We need a cross wall for the welded steel hull of a firefighting robot. It stands behind the battery and props the deck where the water cannon is bolted.

Measure from the hull's centre line and the floor's upper face. The side walls are 311 mm apart and the deck's underside is 150.7 mm up. Weld seams run along all four corners. The only floor drain lies behind the wall, and water from the battery bay must reach it.

The cannon pulls the deck up with as much as 4.4 kN here. Battery leads cross in a band 80 mm wide, 105 to 148 mm up. A battery plug 88 mm wide and 33 high must also pass through while the pack is lifted. A contactor of 0.45 kg hangs on the rear face, centred 70 mm to the left and 60 up, with two M4 screws 68 mm apart.

We build 120 robots a year.

The wall ties floor, sides and deck together, so I make it a flat plate that is welded all round: 4.76 mm S235, laser-cut to 310.9 x 150.7 mm.

Leads and plug share one notch, open at the top, 110 mm wide and 58 deep. Its lower edge lies 92.7 mm above the floor, under the lowest lead. The plug has 11 mm to spare on each side. The deck closes the notch at the top, and its lower corners are rounded to 12 mm.

Between the notch and the clipped corners, 181 mm of edge meets the deck. The 4.4 kN pull gives 4,400 / (181 x 4.76) = 5.1 MPa, so strength does not set the thickness. The contactor's threads gain from it: M4 gets nearly seven turns without nuts.

All four corners are clipped by 10 mm. That clears the hull's seams, and the lower two let water through to the drain.

The part in CadQuery (millimetres):

```python
"""Bulkhead, seen from behind: x runs to the robot's right from the hull's centre line, y up from the ground, z aft. The floor's upper face is at y = 139.76."""

import cadquery as cq

SHEET = 4.76
HEAVY = 9.53
HULL_Y = 165
FLOOR_Z = 135
DECK_Z = 300
INSIDE_Y = HULL_Y - HEAVY
CONTACTOR = (56, 56, 62)
CONTACTOR_AT = (-70, 200)
EAR = 6


def ears(unit, at=(0, 0)):
    reach = unit[0] / 2 + EAR
    return [(at[0] + reach, at[1]), (at[0] - reach, at[1])]


def make_bulkhead():
    low, high = FLOOR_Z + SHEET, DECK_Z - HEAVY
    half = [(INSIDE_Y - 10, low), (INSIDE_Y, low + 10), (INSIDE_Y, high - 10), (INSIDE_Y - 10, high)]
    notch = (
        cq.Workplane("XY")
        .box(110, 116, SHEET, centered=(True, True, False))
        .edges("|Z")
        .fillet(12)
        .translate((0, high, 0))
    )
    return (
        cq.Workplane("XY")
        .polyline(half + [(-y, z) for y, z in half[::-1]])
        .close()
        .extrude(SHEET)
        .cut(notch)
        .faces(">Z")
        .workplane(origin=(0, 0, SHEET))
        .pushPoints(ears(CONTACTOR, CONTACTOR_AT))
        .hole(4)
    )


result = make_bulkhead()
```
